Design the fixed half of the yaw joint that lets a welder turn a torch head 15° either way and lock it by hand. Origin: the yaw axis, at mid-height of the head bar; y points back to the column.

Behind, at y 21.5, is a flat insulating pad, 3 mm thick, on the column. The column has M4 threads at x ±16.5, z ±9, and the pad has clearance holes over them. The head bar is 22 mm square. Near the axis only its upper half remains, from z 1 up to 11. A friction washer, 14 × 22 × 1 mm, fills the gap beneath. A clamping lever with an M8 × 20 stud comes down through the bar from z 11 and must find its thread in your part. The bar's tail reaches y 13.1 and needs something to strike at ±15°.

Head, torch and hose weigh about 42 N and pull down with up to 6 N m about the origin. Expect warmth and spatter. 400 a year.

The bar keeps its upper half, so this part supplies the lower half of a lap. Its lug is 22 mm wide and 11 mm thick, with a round end of 11 mm radius under the washer. The stud uses 11 mm for bar and washer, which leaves 9 mm in the lug's M8 thread.

A 44 × 32 × 6 mm foot spreads the load on the pad. Its front face lies at y 15.5, where the corners of the bar's tail meet it at 15°, so no separate stops are needed. The four M4 heads are sunk 4 mm.

The lug is weakest across the thread hole, where the moment is 6 N m. On (22 − 8) × 11²/6 = 282 mm³ that gives 21 MPa, which is low for 6061-T6. Aluminium keeps the overhanging head light. The shape is milled from a block in three set-ups, since 400 a year does not pay for a casting tool.

The part in CadQuery (millimetres):

```python
"""Head bracket. About the yaw pin; its lug is the lower half of the lap."""

import cadquery as cq

CLEAR = {2: 2.4, 3: 3.4, 4: 4.5, 5: 5.5, 6: 6.6, 8: 8.5}
COUNTERBORE = {3: 6, 4: 7.5, 5: 9}
RAIL_D = 25
SADDLE_GAP = 5.5
YAW_Y = -55
PAD, PAD_PITCH, BRACKET_T = (44, 32, 3), (33, 18), 6
BRACKET_BACK = -SADDLE_GAP - RAIL_D - PAD[2] - YAW_Y  # from the yaw pin
BAR = 22

face = BRACKET_BACK - BRACKET_T

pad = (
    cq.Workplane("XZ", origin=(0, face, 0))
    .rect(PAD[0], PAD[1])
    .extrude(-BRACKET_T)
    .rarray(*PAD_PITCH, 2, 2)
    .cboreHole(CLEAR[4], COUNTERBORE[4], 4)
)

lug = (
    cq.Workplane("XY")
    .moveTo(-BAR / 2, face)
    .lineTo(-BAR / 2, 0)
    .threePointArc((0, -BAR / 2), (BAR / 2, 0))
    .lineTo(BAR / 2, face)
    .close()
    .moveTo(0, 0)
    .circle(8 / 2)
    .extrude(-BAR / 2)
)

result = pad.union(lug)
```
